One layer of the outer ring of a servo motor's stator, this piece closes the magnetic path round twelve teeth, and a stack 22.5 mm long is built from it. About the motor's axis, the teeth are 5.2 mm wide, end at a radius of 31.31 mm with corners rounded to 0.4 mm, and stand at 15° and every 30° on; coil formers on them have flat outer faces 30.45 mm from the axis, and the aluminium frame outside has a 71.92 mm bore with a groove 3.3 mm wide, to a radius of 37.5 mm, at 60°. Each tooth brings up to 0.17 mWb from the magnet at 300 Hz, the core must not turn under 1.91 N m even if the frame loosens with heat, and 20,000 motors a year are made.

At 300 Hz solid steel would heat up from eddy currents, so the ring is stamped from 0.5 mm electrical steel and 45 layers make the stack. That is 900,000 pieces a year, which pays for a progressive die that also joins them: six half-sheared dimples, 0.25 mm high, lock each layer into the next without welds.

The outside is 72 mm, a 0.08 mm shrink fit in the frame. An ear 3 mm wide enters the frame's groove and holds the core if that fit is lost.

Inside, twelve flats at 30.5 mm clear the coil formers. Notches at 31.3 mm grip the tooth ends by 0.01 mm each, which closes the magnetic joint, while the flanks have 0.04 mm of play. The ring slides on warmed to 150 °C, which opens the notches by 0.05 mm. Between neighbouring teeth the ring carries at most 0.17 mWb / √3 = 0.10 mWb of this flux, which is about 1 T at the thinnest place, 4.4 mm.

CAD program (CadQuery, mm):

```python
"""Yoke lamination."""

from math import cos, pi
import cadquery as cq

SLOTS, FIRST_TOOTH = 12, 195
STATOR_D = 72
LAYER_T = 0.5
TOOTH_W = 5.2
YOKE_AT = 30.5  # the flats, 0.05 clear of the bobbins
NOTCH_AT = 31.3
TOOTH_PLAY = 0.04
PUNCH_R = 0.3
DIMPLE_D = 1.5
DIMPLE_H = 0.25
YOKE_DIMPLE_R = 33.6
KEY_ANGLE = 60
KEY_W = 3
KEY_TOP = 37.2


def dimples(z):
    return (
        cq.Workplane("XY", origin=(0, 0, z))
        .polarArray(YOKE_DIMPLE_R, FIRST_TOOTH, 360, SLOTS // 2)
        .circle(DIMPLE_D / 2)
        .extrude(-DIMPLE_H)
    )


def yoke():
    """A closed ring with a flat for each bobbin, a notch for each tooth, and one ear."""
    ear = (
        cq.Workplane("XY")
        .center(KEY_TOP - KEY_W, 0)
        .rect(2 * KEY_W, KEY_W)
        .extrude(LAYER_T)
        .edges("|Z")
        .fillet(0.5)
    )
    disc = (
        cq.Workplane("XY")
        .circle(STATOR_D / 2)
        .extrude(LAYER_T)
        .union(ear)
        .rotate((0, 0, 0), (0, 0, 1), KEY_ANGLE)
    )
    # a flat faces each tooth, so the corners start on +x
    bore = cq.Workplane("XY").polygon(SLOTS, 2 * YOKE_AT / cos(pi / SLOTS)).extrude(LAYER_T)
    notches = (
        cq.Workplane("XY")
        .polarArray(NOTCH_AT - TOOTH_W / 2, FIRST_TOOTH, 360, SLOTS)
        .rect(TOOTH_W, TOOTH_W + TOOTH_PLAY)
        .extrude(LAYER_T)
        .edges("|Z")
        .fillet(PUNCH_R)
    )
    return disc.cut(bore).cut(notches)


result = yoke().union(dimples(0)).cut(dimples(LAYER_T))
```
